- Connects 30 lithium-ion cells in parallel at one end of a battery brick; 16 per vehicle, 960 a year.
- Datum: hull axis. Cells stand in rows 16.97 mm apart, the lowest 64 below the axis, with 3, 6, 7, 6, 7 and 6 places at 19.6 pitch, each row centred.
- Five places hold 9.6 mm plastic posts instead: (±29.4, −47), (±49, 20.9), (0, 3.9). Two 10 mm runners pass at (±37.3, −64.5).
- Each cell has a soft nickel tag, 6 × 4 mm, to be joined without heating the can. A cell must be able to vent past the part.
- At the cells' positive ends, where they vent, the part stands 1.7 mm off the cans' shoulders; a 0.5 mm insulator on the shoulders leaves 1.2 mm free. Between two bricks a 0.5 mm barrier without windows lies against the part's outer face.
- If one cell shorts, the other 29 must not go on feeding it.
- Current: 5 A mean, 30 A at the pack's fuse, taken off at the top middle, 42 to 50 above the axis, under a cover 18 wide inside.
- Everything must stay within 78 mm of the axis.

Each cell needs a joint and a fuse, and one cut-out provides both. An 11 mm window leaves a 4 mm pad over the tag, held by a single neck 0.6 mm wide. The pad has a 1.6 mm hole for solder. The long thin neck keeps heat at the pad. The open ring is no vent, as the barrier between two bricks covers it: gas leaves sideways through the 1.2 mm gap under the plate, which must stay open. In 0.3 mm sheet the neck's section is 0.18 mm²; it should melt at about 45 A, to be tested, while a cell's share of 30 A is only 1 A.

Holes of 11 mm clear the posts. A 12 mm tab rises to 50 mm above the axis; at 30 A it carries 8 A/mm², at the mean load 1.4.

Steel DC01 is stiff enough at this thickness to lie flat. With 30 fine windows in each plate, laser cutting suits it better than a delicate punch. Nickel plating follows the cutting, so that the cut edges solder and don't rust.

The part in CadQuery (millimetres):

```python
"""Bus plate."""

import math
import cadquery as cq

CELL_PITCH = 19.6
CELL_ROWS, CELL_LOW = (3, 6, 7, 6, 7, 6), -64
BUS_T = 0.3
POST_D = 9.6
RUNNER_R = 74.5
RUNNER_CLOCKS = (150, 210, 60, 300)
BUS_R, BUS_W, BUS_TOP = 75, 132, 29
TAB_W = 12
TAB_TOP = 50
BUS_WINDOW_D, PAD_D, SOLDER_HOLE_D, FUSE_W = 11, 4, 1.6, 0.6  # each tag is soldered through a pad, on a neck that melts at about 45 A
LATTICE = [((k - (n - 1) / 2) * CELL_PITCH, CELL_LOW + row * CELL_PITCH * math.sqrt(3) / 2) for row, n in enumerate(CELL_ROWS) for k in range(n)]
RODS = [LATTICE[k] for k in (4, 7, 29, 34)]  # four places of the lattice take the tie rods
PROBE_WELL = LATTICE[25]  # and the middle one the pack's thermistor
CELLS = [yz for yz in LATTICE if yz not in (*RODS, PROBE_WELL)]


def polar(r, angle, centre=(0, 0)):
    return centre[0] + r * math.cos(math.radians(angle)), centre[1] + r * math.sin(math.radians(angle))


RUNNERS = [polar(RUNNER_R, 90 + clock) for clock in RUNNER_CLOCKS]  # the upper two pass above the plate


def brick_face():
    """Covers the ends of a brick's cells, clear of its posts and runners."""
    return (
        cq.Workplane("XY")
        .circle(BUS_R)
        .extrude(BUS_T)
        .intersect(cq.Workplane("XY").center(0, BUS_TOP - BUS_R).rect(BUS_W, 2 * BUS_R).extrude(BUS_T))
        .cut(
            cq.Workplane("XY")
            .pushPoints([*RODS, PROBE_WELL, *RUNNERS[:2]])
            .circle(POST_D / 2 + 0.7)
            .extrude(BUS_T)
        )
    )


window = (
    cq.Workplane("XY")
    .circle(BUS_WINDOW_D / 2)
    .circle(PAD_D / 2)
    .extrude(BUS_T)
    .cut(cq.Workplane("XY").center(0, BUS_WINDOW_D / 2).rect(FUSE_W, BUS_WINDOW_D).extrude(BUS_T))
    .union(cq.Workplane("XY").circle(SOLDER_HOLE_D / 2).extrude(BUS_T))
)
windows = cq.Workplane("XY").pushPoints(CELLS).eachpoint(lambda loc: window.val().moved(loc))

tab_h = TAB_TOP - BUS_TOP + 2
tab = (
    cq.Workplane("XY")
    .center(0, TAB_TOP - tab_h / 2)
    .rect(TAB_W, tab_h)
    .extrude(BUS_T)
    .edges("|Z and >Y")
    .fillet(2)
)

plate = brick_face().union(tab).cut(windows)

result = plate
```
